This cover carries an oven's temperature controller and two switches, one of them live at 120 V, over an 86 × 132 mm opening in a steel panel; 1,000 are needed a year. From the opening's centre (x right, y up, mm), displays 50.3 × 19 and 40.2 × 12.8 sit at (0, 53) and (6, 33), a 14 mm key at (−29.5, 6), 11 mm keys at x −9.4, 8.3 and 26, four 3 mm lamps from (−8, 18.3) at 11.2 pitch, and rockers that snap into 28 × 22 holes in 2.5 mm material at (24, −22.5) and (24, −54). The circuit board's face lies 2 mm behind the panel's front, with 2.9 × 8 tapping screws through its 1.6 mm at x ±35.5, y −5 and 60, and displays standing 8.5 mm off it; panel screws, 2.2 × 6.5 tapping, come from behind through 1.2 mm of steel at (±35, ±70.5), and an 81 × 74 × 0.5 mm label is stuck on at (0, 31).

So many openings, bosses and snap seats in one face call for a moulding. I use flame-retardant ABS because one switch carries mains.

The body is a shallow tray, 99 × 152 mm and 7.5 mm high, which covers the opening and reaches the panel screws beyond it. Its sides have 3° of draft and its front edge is rounded to 2.5 mm.

The board sets the height of the face. Displays 8.5 mm tall on a board 2 mm back end 6.5 mm in front of the panel, so I sink the face to 6.5 mm and they finish flush. Hollowed to 4 mm behind, it is 2.5 mm thick, as the rockers need. The 1 mm recess also shields the label's edges.

Four bosses reach 2 mm back through the opening to seat the board. Four more end level with the panel for its screws. Display, key and lamp openings have 0.3 to 0.4 mm of play all round.

The part in CadQuery (millimetres):

```python
"""Fascia."""

import cadquery as cq

FASCIA_W = 99
FASCIA_H = 152
FASCIA_TOP = 7.5
FASCIA_FLOOR = 6.5
FASCIA_UNDER = 4
FASCIA_HOLES = [(x, y) for x in (-35, 35) for y in (-70.5, 70.5)]
DISPLAYS = [((0, 53), 50.3, 19), ((6, 33), 40.2, 12.8)]
LAMPS = [(-8 + 11.2 * k, 18.3) for k in range(4)]
KEYS = [((-29.5, 6), 14)] + [((-9.4 + 17.7 * k, 6), 11) for k in range(3)]
ROCKERS, ROCKER_HOLE = [(24, -22.5), (24, -54)], (28, 22)
BOARD_Y = 27.5
BOARD_TOP = -2
BOARD_HOLES = [(x, BOARD_Y + y) for x in (-35.5, 35.5) for y in (-32.5, 32.5)]


def turned(outline):
    """An outline of (diameter, z) revolved about z."""
    points = [(0, outline[0][1]), *[(d / 2, z) for d, z in outline], (0, outline[-1][1])]
    return cq.Workplane("XZ").polyline(points).close().revolve(360, (0, 0, 0), (0, 1, 0))


def rounded(w, h, r, at=(0, 0), z=0):
    """A rounded rectangle, ready to extrude from height z."""
    sketch = cq.Sketch().rect(w, h).vertices().fillet(r)
    return cq.Workplane("XY", origin=(*at, z)).placeSketch(sketch)


def controller_openings(p, z, depth):
    """Cuts the openings for the displays, keys and lamps."""
    for at, w, h in DISPLAYS:
        p = p.cut(rounded(w + 0.8, h + 0.8, 0.5, at, z).extrude(depth))
    for at, d in KEYS + [(at, 3) for at in LAMPS]:
        p = p.cut(cq.Workplane("XY", origin=(*at, z)).circle(d / 2 + 0.3).extrude(depth))
    return p


def round_floor(p, z):
    """Rounds the inside corner about a moulding's floor."""
    return p.faces(cq.selectors.NearestToPointSelector((0, 0, z))).edges().fillet(0.8)


p = rounded(FASCIA_W, FASCIA_H, 5).extrude(FASCIA_TOP, taper=3)
p = p.faces(">Z").edges().fillet(2.5)
p = p.cut(rounded(FASCIA_W - 5, FASCIA_H - 5, 2.5).extrude(FASCIA_UNDER, taper=3))
p = round_floor(p, FASCIA_UNDER)
p = p.cut(
    rounded(FASCIA_W - 16, FASCIA_H - 14, 2, z=FASCIA_TOP).extrude(FASCIA_FLOOR - FASCIA_TOP, taper=15)
)
for places, z, pilot, deep in ((FASCIA_HOLES, 0, 1.8, 5.8), (BOARD_HOLES, BOARD_TOP, 2.35, 7)):  # screw bosses
    boss = turned([(6.6, z), (7, FASCIA_UNDER)])
    hole = turned([(pilot, z), (pilot - 0.15, z + deep)])
    for x, y in places:
        p = p.union(boss.translate((x, y, 0))).cut(hole.translate((x, y, 0)))
p = controller_openings(p, FASCIA_UNDER, FASCIA_FLOOR - FASCIA_UNDER)
p = p.cut(
    cq.Workplane("XY", origin=(0, 0, FASCIA_UNDER))
    .pushPoints(ROCKERS)
    .rect(*ROCKER_HOLE)
    .extrude(FASCIA_FLOOR - FASCIA_UNDER)
)

result = p
```
